Where the rod leaves an electric actuator, this part closes the tube, holds the rod's guide bush and houses its seal.

Datum: the tube's front end, forwards positive; angles with the top at 90°.

- Tube: 45 mm outside, mouth bored 41.5 mm for 5.5 mm, with a 1.2 mm taper at the edge. Behind it three ribs leave a 37 mm circle. M4 set screws come through the ribs at -9 mm, at 210° and 330°, and reach 14.3 mm radius.
- O-ring 38 x 2 between this part and the mouth.
- Rod: 20 mm, with an O-ring 19.5 x 2.5, to be squeezed about 15%.
- Bush: pressed in from behind, from -6.9 to 28 mm; 32 mm flange at its rear; its press land is the front 12 mm, 24.4 to 24.65 mm across.
- A switch board ends at -14.2 mm and must not slide forwards.
- The front eye comes back to 37 mm.
- No thrust; dust and spray. 20,000 a year.

Two seals, a bush seat and a smooth outside, with no thrust to carry: that is a moulding, in PA6-GF30.

- **Spigot.** It reaches 14 mm into the tube, 36.6 mm across in the 37 mm circle, and its end stops the switch board.
- **Tube seal.** A 38.3 mm seat leaves 1.6 mm for the 2 mm cord, a 20% squeeze. The ring's bore is 38 mm, so a 20° ramp from 37.5 mm, with rounded edges, takes it up uncut. The ramp faces the way the mould opens.
- **Rod seal.** Its 3.3 mm room is 24.25 mm across: 2.125 mm for a 2.5 mm cord, or 15%. The bush closes the room from behind.
- **Bush seat.** A thin inner tube grips the press land, braced by six ribs instead of a thick wall.
- **Screws.** Two 4.1 mm holes are drilled at -9 mm. The set screws lock the cap there, and stand just behind the bush's flange, so it can't back out.

The model, in CadQuery:

```python
"""Front cap."""

from math import radians, tan
import cadquery as cq

DRAFT = 0.6
TUBE_CORD = 2
ROD_CORD = 2.5
SQUEEZED, SLIDING = 0.8, 0.85  # what is left of an O-ring's cord at rest, and on a moving face
RAMP_ANGLE, RAMP_EDGE_R = 20, 0.3  # lead-in of an O-ring's seat (ISO 3601-2)
TUBE_D = 45
TUBE_END_X = 474
RIB_D = 37
RIB_ANGLES = (90, 210, 330)
TUBE_R = TUBE_D / 2
SEAT_R = RIB_D / 2 - 0.2
MOUTH_R = 20.75
MOUTH_L = 5.5
NOSE_X, NOSE_L, NOSE_D = TUBE_END_X, 33.8, 39
NOSE_SPIGOT, NOSE_LAND, NOSE_SCREW_D, NOSE_SCREW_X, NOSE_ANGLES = 14, 2.5, 4, TUBE_END_X - 9, RIB_ANGLES[1:]
NOSE_WALL = 2.5
SEAL_ROOM = 3.3
ROD_LAND = 12
ROD_D = 20
GLAND_R = ROD_D / 2 + ROD_CORD * SLIDING
SLOPE = tan(radians(DRAFT))


def lead_in(r, z, rise):
    """The two ends of the ramp that takes an O-ring from a face at z onto its seat of radius r."""
    return [(r + rise, z), (r, z + abs(rise) / tan(radians(RAMP_ANGLE)))]


def front_cap_body():
    r, floor, hole, wall = NOSE_D / 2, NOSE_L - NOSE_WALL, ROD_D / 2 + 0.3, SEAT_R - 2.15
    boss, land, step = floor - SEAL_ROOM - ROD_LAND, MOUTH_R - 0.1, MOUTH_R - TUBE_CORD * SQUEEZED
    ramp = lead_in(step, 0.2 - MOUTH_L, -TUBE_CORD * (1 - SQUEEZED))

    def on_ramp_end(edge):
        return edge.geomType() == "CIRCLE" and any(
            abs(edge.radius() - x) < 0.01 and abs(edge.Center().z - z) < 0.01 for x, z in ramp
        )

    body = (
        cq.Workplane("XZ")
        .moveTo(TUBE_R, 0)
        .spline([(r, 14)], tangents=[(-0.02, 1), (-0.02, 1)], includeCurrent=True)
        .polyline(
            [
                (r - 0.4, NOSE_L), (hole, NOSE_L), (hole + 0.05, floor),
                (GLAND_R, floor), (GLAND_R + (floor - boss) * SLOPE, boss),
                (GLAND_R + 1.7, boss), (GLAND_R + 1.9, floor),
                (wall, floor), (wall + 0.45, -NOSE_SPIGOT),
                (SEAT_R - 0.1, -NOSE_SPIGOT), (SEAT_R, 0.2 - MOUTH_L),
                *ramp, (step, -NOSE_LAND), (land, -NOSE_LAND), (land, 0),
            ],
            includeCurrent=True,
        )
        .close()
        .revolve(360, (0, 0, 0), (0, 1, 0))
    )
    body = body.faces(">Z").edges(cq.selectors.RadiusNthSelector(-1)).fillet(2)
    body = body.edges().filter(on_ramp_end).fillet(RAMP_EDGE_R)

    # ribs brace the bush's seat
    ribs = (
        cq.Workplane("XY", origin=(0, 0, floor))
        .polarArray(wall - 1, 0, 360, 6)
        .rect(4, 1.6)
        .extrude(boss - floor, taper=DRAFT)
    )
    return body.union(ribs)


cap = front_cap_body()
screw_hole = (
    cq.Workplane("YZ", origin=(SEAT_R, 0, NOSE_SCREW_X - NOSE_X))
    .circle(NOSE_SCREW_D / 2 + 0.05)
    .extrude(-4)
)
for angle in NOSE_ANGLES:
    cap = cap.cut(screw_hole.rotate((0, 0, 0), (0, 0, 1), angle))

result = cap
```
